Top of a spinning motor housing: it joins magnet ring, shaft and propeller. Heights are from the motor's mounting face, z = 0.

- Magnet ring: steel, 28 outside, 26 bore, top edge at z = 26.3. A plastic ring inside it reaches z = 24.5.
- Shaft: 2.99 across, ends at z = 30, and must stay fixed in this part.
- Spring washer, 5.6 across, on the upper bearing: its top is at z = 23.05 when fitted.
- Propeller: flat seat at z = 28.5, with a centring bore of 5.1, 1.8 deep. It has two 2.2 holes 6 either side of the axis, with 2.2 of material under the screw heads. Its air openings lie between radii 4.8 and 10.8, centred at 62, 118, 242 and 298 degrees from the line of those holes.

It passes 0.083 N m and 5.4 N of upward pull at 8,300 rpm, outdoors. Air must get through to the windings. Make 160,000 a year.

The part must run true at 8,300 rpm, so every fit is turned or reamed about one axis. The body is die-cast in aluminium A380 with its vents, which suits 160,000 a year. It is painted outside the fits.

A 4 mm web, z = 24.5 to 28.5, gives the two M2 threads their length: a 6 mm screw under 2.2 mm of propeller engages 3.8 mm. Each screw passes 0.083 N m / 12 mm = 7 N.

A 5 mm spigot, 1.5 mm high, centres the propeller. Below, a 25.96 mm seat enters the magnet ring by 1.8 mm and leaves 0.04 mm for adhesive. A narrow shoulder above it rests on the ring's top edge.

The hub runs down to the spring washer, so the shaft gets a bore almost 7 mm long. At 2.97 mm it is 0.02 mm tight. Four vents, 4.6 mm at the underside, lie under the propeller's openings.

CAD program (CadQuery, mm):

```python
"""Motor bell."""

import math
import cadquery as cq

BASE_TOP = 22.5
BEARING_BORE = 3
STATOR_D = 23
AIR_GAP = 0.3
MAGNET_T = 1.2
CAN_D = 28
CAN_BORE = STATOR_D + 2 * (AIR_GAP + MAGNET_T)
CAN_TOP = 26.3
BELL_TOP, BELL_SPIGOT, BELL_HUB, BELL_PILOT, BELL_PILOT_H, BELL_STEP = 28.5, 1.8, 6.4, 5, 1.5, 0.4
BELL_VENTS, BELL_VENT_AT, BELL_VENT = (62, 118, 242, 298), 8, 4.6
BOND = 0.04
SHAFT_PRESS = 0.02
SHAFT_PLAY = 0.01  # the shaft slides through both inner rings by hand, so that the preload washer can set them
SHAFT_D = BEARING_BORE - SHAFT_PLAY
SPRING_FITTED = 0.55
BELL_FOOT = BASE_TOP + SPRING_FITTED
HUB_SCREW = 6


def post(d, h, draft):
    """A round post, d across at its foot, that grows by the draft toward its top."""
    return cq.Solid.makeCone(d / 2, d / 2 + h * math.tan(math.radians(draft)), h)


def turned(point, angle):
    c, s = math.cos(math.radians(angle)), math.sin(math.radians(angle))
    return point[0] * c - point[1] * s, point[0] * s + point[1] * c


under = CAN_TOP - BELL_SPIGOT
seat, rim, bore = (CAN_BORE - BOND) / 2, CAN_D / 2, (SHAFT_D - SHAFT_PRESS) / 2
profile = [
    (bore, BELL_FOOT),
    (BELL_HUB / 2 - 0.2, BELL_FOOT),
    (BELL_HUB / 2, BELL_FOOT + 0.2),
    (BELL_HUB / 2, under),
    (seat - 0.3, under),
    (seat, under + 0.3),
    (seat, CAN_TOP),
    (rim - BELL_STEP, CAN_TOP),
    (rim - BELL_STEP, CAN_TOP + 0.5),
    (rim, CAN_TOP + 0.5),
    (rim, BELL_TOP - 0.7),
    (rim - 0.7, BELL_TOP),
    (BELL_PILOT / 2, BELL_TOP),
    (BELL_PILOT / 2, BELL_TOP + BELL_PILOT_H - 0.3),
    (BELL_PILOT / 2 - 0.3, BELL_TOP + BELL_PILOT_H),
    (bore, BELL_TOP + BELL_PILOT_H),
]
bell = cq.Workplane("XZ").polyline(profile).close().revolve(360, (0, 0, 0), (0, 1, 0))

vent = post(BELL_VENT, BELL_TOP - under, 3)
bell = (
    bell.copyWorkplane(cq.Workplane("XY", origin=(0, 0, under)))
    .pushPoints([turned((BELL_VENT_AT, 0), a) for a in BELL_VENTS])
    .cutEach(lambda loc: vent.moved(loc), True)
)
bell = (
    bell.copyWorkplane(cq.Workplane("XY", origin=(0, 0, under)))
    .pushPoints([(HUB_SCREW, 0), (-HUB_SCREW, 0)])
    .circle(2 / 2)
    .cutBlind(BELL_TOP - under)  # M2
)

result = bell
```
